Boxes on a lifted pallet must not fall back onto the mast of a reach truck. A load backrest stops them, and this part is its outer frame; lighter bars will be welded inside it.

Heights are from the underside of the forks.

- It mounts on the ends of a steel bar, at x = ±480 mm. Each end has two M12 threads at heights of 397 and 442 mm, 31.8 mm behind the front face of the fork mounting.
- Nothing may stand ahead of that face.
- Top edge at 1,250 mm or higher; overall width 1,080 mm at most.
- Load: the top 400 kg of a pallet pressing back under braking at 2 m/s² with the forks tilted 4°, so 1.1 kN at a height of 1,000 mm.
- The workshop must be able to unscrew it.
- 120 a year.

The load pushes backwards, 558 mm above the upper screws, and each leg takes half: 550 × 558 = 307,000 N mm. A 50.8 × 9.525 mm flat bar with its edge towards the load sees 75 MPa, and about 90 MPa through the screw hole. Turned flat to the load it would see 400 MPa and fold.

That position also suits the making. The two top corners are bent the easy way, over the thin side, with a 60 mm inside radius. One length of S235 bar makes both legs and the top without a weld. A tube frame would need flattened or plated ends for its screws.

The legs lie flat against the ends of the mounting bar, so the hoop is 979 mm wide. Its front edge is flush with the front face of the fork mounting. It rises from 370 to 1,425 mm. The four 13.5 mm holes are drilled after bending, so the scatter of the bends doesn't shift them.

The part in build123d (millimetres):

```python
"""Backrest hoop. z is the height from the underside of the forks; y runs forwards, and the front face of the fork mounting lies at y = 1466."""

import math
from functools import cache
from build123d import *

T19 = 19.05
T25 = 25.4
CLEAR = {3: 3.4, 4: 4.5, 5: 5.5, 6: 6.6, 8: 9, 10: 11, 12: 13.5}  # clearance holes; tapped holes stand at their major diameter
BAR_FRONT = 1466
BAR_HALF = 480
BAR_BACK = BAR_FRONT - T19 - T25
TOP_BAR_Z = 375
BACKREST_Z = 370
BACKREST_TOP = 1425
FLAT_T = 9.525
FLAT_W = 50.8
UP = (0, 0, 1)
SIDES = (1, -1)
CUT = Mode.SUBTRACT


def at(x, y, z, way=UP):
    """A place whose own z points that way; its own y is up, or along the forks if that way is up."""
    way = Vector(way).normalized()
    return Location(Plane((x, y, z), x_dir=(1, 0, 0) if abs(way.Z) > 0.999 else Vector(UP).cross(way), z_dir=way))


BACKREST_SCREWS = [at(s * (BAR_HALF + FLAT_T), BAR_BACK + T25 / 2, TOP_BAR_Z + z, (s, 0, 0)) for s in SIDES for z in (22, 67)]


def across(y):
    """Sketch plane of a plate that stands across the truck and grows toward -y."""
    return Plane.XZ.offset(-y)


def outline(plane, points):
    """A closed outline through (u, v), or (u, v, r) where the corner is rounded."""
    spots, turns = [Vector(p[:2]) for p in points], []
    for k, (point, spot) in enumerate(zip(points, spots)):
        back, forth = (spots[k - 1] - spot).normalized(), (spots[(k + 1) % len(spots)] - spot).normalized()
        radius, half = point[2] if len(point) > 2 else 0, math.radians(back.get_angle(forth)) / 2
        reach = radius / math.tan(half)
        turns.append((spot + back * reach, spot + (back + forth).normalized() * (radius / math.sin(half) - radius), spot + forth * reach) if radius else (spot,))
    with BuildSketch(plane) as sketch:
        with BuildLine():
            for before, turn in zip(turns[-1:] + turns, turns):
                if (turn[0] - before[-1]).length > 1e-6:
                    Line(before[-1], turn[0])
                if len(turn) == 3:
                    ThreePointArc(*turn)
        make_face()
    return sketch.sketch


def bent(plane, path, thickness, radius):
    """The section of a bent strip: its left face runs along the path, and each bend has that inside radius."""
    spots = [Vector(p) for p in path]
    ways = [(b - a).normalized() for a, b in zip(spots, spots[1:])]
    near, far = [], []
    for k, spot in enumerate(spots):
        before, after = ways[max(k - 1, 0)], ways[min(k, len(ways) - 1)]
        turn, mean = before.cross(after).Z, before + after
        other = spot + Vector(mean.Y, -mean.X) * (thickness / (1 + before.dot(after)))
        radii = (0, 0) if abs(turn) < 1e-9 else (radius, radius + thickness) if turn > 0 else (radius + thickness, radius)
        near.append((spot.X, spot.Y, radii[0]))
        far.append((other.X, other.Y, radii[1]))
    return outline(plane, near + far[::-1])


def rounds(diameter, z0, z1, places=((0, 0),), mode=Mode.ADD):
    """A cylinder from z0 to z1 along each place's own z."""
    with Locations(*[(p if isinstance(p, Location) else Pos(*p)) * Pos(0, 0, (z0 + z1) / 2) for p in places]):
        Cylinder(diameter / 2, abs(z1 - z0), mode=mode)


def holes(diameter, places, reach=60):
    """Through holes along each place's own z."""
    rounds(diameter, -reach, reach, places, CUT)


BACKREST_R = 60


@cache
def make_backrest_hoop():
    out = BAR_HALF + FLAT_T
    with BuildPart() as hoop:
        extrude(bent(across(BAR_FRONT), [(-out, BACKREST_Z), (-out, BACKREST_TOP), (out, BACKREST_TOP), (out, BACKREST_Z)], FLAT_T, BACKREST_R), FLAT_W)
        holes(CLEAR[12], BACKREST_SCREWS, 20)
    return hoop.part


result = make_backrest_hoop()
```
